Under a cabinet's roof, this rail holds the top of a removable side panel. Depths count inward from the panel's outer face, heights down from the roof's underside, lengths from the panel's middle. The lock's axis is at the middle, 45 mm down; its cam is 18 mm wide, reaches 24 mm, and has its front face 20.1 mm deep. Locked, the cam points up behind the rail; unlocked it lies level and must pass through. A hand may pull the panel with 100 N. Two bumpers with 4 mm stems sit 300 mm either side, 33 mm down, and need a face 18 mm deep. They are rubber, 11 mm thick and 17 mm long; the shut panel squeezes them about 1 mm, and the cam's bevelled edges draw it in. A 3 mm thick catch arm on the panel passes through 80 mm to the rear, 43 to 55 mm down, and hooks behind an edge 57 mm down with a barb that reaches 67 mm down; to come off its pins, the panel is first tilted out 5°, which brings the cam clear of the rail and raises the barb about 4 mm, and then lifted 10 mm. The side opening is 780 mm long. Make 150 a year.

Three things meet this rail, all on one upright face, so a folded angle does the job. I use 2 mm DC01 steel, laser cut, bent, welded to the roof and powder coated. It is 770 mm long, with a 24 mm leg under the roof and a face that hangs down 67 mm. With its front 18 mm deep, 2 mm sheet leaves 0.1 mm before the cam; the coat and the bumpers' push take that up, so the locked panel doesn't rattle.

A notch 60 mm wide rises 34 mm from the lower edge. The level cam passes it with 3 mm above, and the raised cam still bears on 12 mm of sheet. The two squeezed bumpers add about 40 N to the 100 N pull. These 140 N act 23 mm below the bend; spread over about 64 mm, that gives 3,220 / 43 = 75 MPa, still low for this steel.

The catch gets a window 10 x 46 mm, with 3.5 mm on each side of the arm and height to lift the panel. Its lower edge is the one the catch hooks on, with 10 mm of sheet left below.

The model, in CadQuery:

```python
"""Lock rail.

The origin is on the floor under the cabinet's front left corner, with X to the right, Y to the rear and Z up.
The panel's outer face is at X = 381, its middle at Y = 410, and the roof's underside at Z = 811.
"""

import cadquery as cq

T, R = 2, 2  # thickness and inner bend radius
WIDTH, DEPTH, HEIGHT = 381, 820, 813
RIM = 20
RAIL_L, RAIL_W, LOCK_RAIL_Z = DEPTH - 2 * RIM - 10, 24, 744
STAND_OFF = 18  # from the panel's outer face to the rail's face
PANEL_PINS = 600
CATCH_Y = 490
CATCH_Z = 754
CATCH_WINDOW = (10, 46)
SIDE_LOCK_Z = 766
CAM_REACH = 24
CAM_W = 18
CAM_GAP = 3
BUMPER_STEM = 4
BUMPER_Z = 778

PANEL_BUMPERS = [((DEPTH + s * PANEL_PINS) / 2, BUMPER_Z) for s in (-1, 1)]

rail = (
    cq.Workplane("XZ", origin=(WIDTH - STAND_OFF, (DEPTH + RAIL_L) / 2, HEIGHT - T))
    .moveTo(-RAIL_W, 0)
    .lineTo(-(R + T), 0)
    .tangentArcPoint((R + T, -(R + T)))
    .lineTo(0, LOCK_RAIL_Z - HEIGHT + T)
    .lineTo(-T, LOCK_RAIL_Z - HEIGHT + T)
    .lineTo(-T, -(R + T))
    .tangentArcPoint((-R, R))
    .lineTo(-RAIL_W, -T)
    .close()
    .extrude(RAIL_L)
)

# ways for the unlocked cam and for the catch
face = cq.Workplane("YZ", origin=(WIDTH - STAND_OFF, 0, 0))
cam_way = (
    face.center(DEPTH / 2, LOCK_RAIL_Z)
    .rect(2 * (CAM_REACH + 2 * CAM_GAP), 2 * (SIDE_LOCK_Z - LOCK_RAIL_Z + CAM_GAP) + CAM_W)
    .extrude(-T)
    .edges("|X")
    .fillet(3)
)
catch_way = (
    face.center(CATCH_Y, CATCH_Z + CATCH_WINDOW[1] / 2)
    .rect(*CATCH_WINDOW)
    .extrude(-T)
    .edges("|X")
    .fillet(2)
)
bumper_holes = face.pushPoints(PANEL_BUMPERS).circle(BUMPER_STEM / 2).extrude(-T)

result = rail.cut(cam_way).cut(catch_way).cut(bumper_holes)
```
